Please design the front arm of a 7-inch quadcopter. It carries one motor and is the piece that breaks first, so it must be cheap to replace. One design has to serve left and right: 10,000 a year.

Datum: the outer of two M3 clamp screws.

- The second screw is 7.4 mm inward.
- The root is clamped between two flat plates, in a wedge pocket on the line of the screws. The pocket is 13.6 mm wide at the outer screw, narrows by 15.5° a side and ends 15.2 mm inward, with 0.9 mm corner radii.
- The motor's axis is 138.5 mm out, on a line turned 18.5° from the line of the screws.
- Motors have four M3 screws on circles from 16 to 19 mm, and a shaft end that needs a 7 mm hole.

Thrust is 18 N, and the motor may rise 2 mm at most. Expect side blows, wet grass and vibration.

Thrust puts 18 × 138.5 = 2,490 N·mm on the outer screw's section. In 6 mm carbon laminate, 13 mm wide less a 3.2 mm hole, that is 42 MPa, far below the sheet's 600 MPa. Stiffness decides the thickness: at 6 mm the motor rises about 1.6 mm, while at 5 mm it would rise 2.7 mm.

The shank narrows in one long arc to about 8 mm, since the moment falls towards the motor. It then flares into the pad.

The pad has two long prongs, 8.4 mm wide, and two short shoulders. Each holds a slot that takes any screw circle from 16 to 19 mm and leaves at least 2.6 mm of laminate on either side.

The root is a 15 mm wedge with 1.2 mm tip radii, which clear the pocket's corners.

The arm is routed and drilled straight through. With no countersink on either face, it can be turned over for the other side.

CAD program (CadQuery, mm):

```python
"""Front arm."""

import math
import cadquery as cq

ARM_T = 6.0
M3_CLEAR = 3.2
MAIN_STACK, SMALL_STACK = 30.5, 20.0
OUTER, INNER = MAIN_STACK / 2, SMALL_STACK / 2
REACH = 138.5  # outer screw to motor axis
FRONT_ANGLE = 63.5
ROOT_R = 6.5
ROOT_TAPER = 15.5  # a side
ROOT_L, ROOT_TIP_R = 15.0, 1.2  # the root is a wedge that runs inward from the outer screw past the inner one
SCREW_PITCH = (OUTER - INNER) * math.sqrt(2)
SHANK_TAPER, SHANK_R = 3.0, 1850.0
NECK_W, NECK_AT = 8.2, 28.0  # where the flare starts, short of the motor axis
FLARE_R = 27.0
PRONG_W, PRONG_REACH, SHOULDER_REACH = 8.4, 17.0, 15.0
PRONG_R, GAP_R = 1.8, 5.5
MOTOR_SMALL, MOTOR_LARGE = 16.0, 19.0  # M3 motor patterns, across the axis
SHAFT_RELIEF = 7.0


def polar(radius, angle, about=(0, 0)):
    a = math.radians(angle)
    return (about[0] + radius * math.cos(a), about[1] + radius * math.sin(a))


def root_half(inward):
    """Half the width of an arm's wedge, that far inward of the outer screw."""
    taper = math.radians(ROOT_TAPER)
    return ROOT_R / math.cos(taper) - inward * math.tan(taper)


def motor_end(side):
    """Corners of one side of the motor mount, from the neck to the prong's end."""
    neck = (REACH - NECK_AT, side * NECK_W / 2)
    gap = polar(PRONG_W / math.sqrt(2), side * 90, motor)
    shoulder = polar(SHOULDER_REACH - PRONG_W / 2, side * 135, gap)
    half = math.degrees(math.asin(PRONG_W / 2 / PRONG_REACH))
    prong = [polar(PRONG_REACH, side * (45 + way * half), motor) for way in (1, -1)]
    return neck, shoulder, gap, *prong


def from_motor(edge):
    return math.hypot(edge.Center().x - motor[0], edge.Center().y - motor[1])


bend = 45 - FRONT_ANGLE
inner = polar(SCREW_PITCH, 180 + bend)
motor = (REACH, 0)

tip = [polar(root_half(ROOT_L), bend + side * 90, polar(ROOT_L, 180 + bend)) for side in (1, -1)]
fork = polar(PRONG_W / math.sqrt(2), 0, motor)
neck, shoulder, gap, prong_start, prong_end = motor_end(1)
neck_2, shoulder_2, gap_2, prong_start_2, prong_end_2 = motor_end(-1)

body = (
    cq.Workplane("XY")
    .moveTo(*tip[0])
    .lineTo(*polar(ROOT_R, 90 + ROOT_TAPER + bend))
    .radiusArc(neck, -SHANK_R)
    .radiusArc(shoulder, -FLARE_R)
    .lineTo(*gap)
    .lineTo(*prong_start)
    .radiusArc(prong_end, PRONG_REACH)
    .lineTo(*fork)
    .lineTo(*prong_end_2)
    .radiusArc(prong_start_2, PRONG_REACH)
    .lineTo(*gap_2)
    .lineTo(*shoulder_2)
    .radiusArc(neck_2, -FLARE_R)
    .radiusArc(polar(ROOT_R, SHANK_TAPER - 90), -SHANK_R)
    .radiusArc(polar(ROOT_R, bend - 90 - ROOT_TAPER), ROOT_R)
    .lineTo(*tip[1])
    .close()
    .extrude(ARM_T)
)
body = body.edges("|Z").sort(lambda e: e.Center().x)[:2].fillet(ROOT_TIP_R)
body = body.edges("|Z").filter(lambda e: PRONG_W < from_motor(e) < PRONG_REACH + 1).fillet(PRONG_R)
body = body.edges("|Z").filter(lambda e: from_motor(e) < PRONG_W).fillet(GAP_R)

result = (
    body.faces(">Z")
    .workplane(origin=(REACH, 0, 0))
    .polarArray((MOTOR_SMALL + MOTOR_LARGE) / 4, 45, 360, 4)
    .slot2D((MOTOR_LARGE - MOTOR_SMALL) / 2 + M3_CLEAR, M3_CLEAR)
    .cutThruAll()
    .faces(">Z")
    .workplane(origin=(REACH, 0, 0))
    .hole(SHAFT_RELIEF)
    .faces(">Z")
    .workplane(origin=(0, 0, 0))
    .pushPoints([(0, 0), inner])
    .hole(M3_CLEAR)
)
```
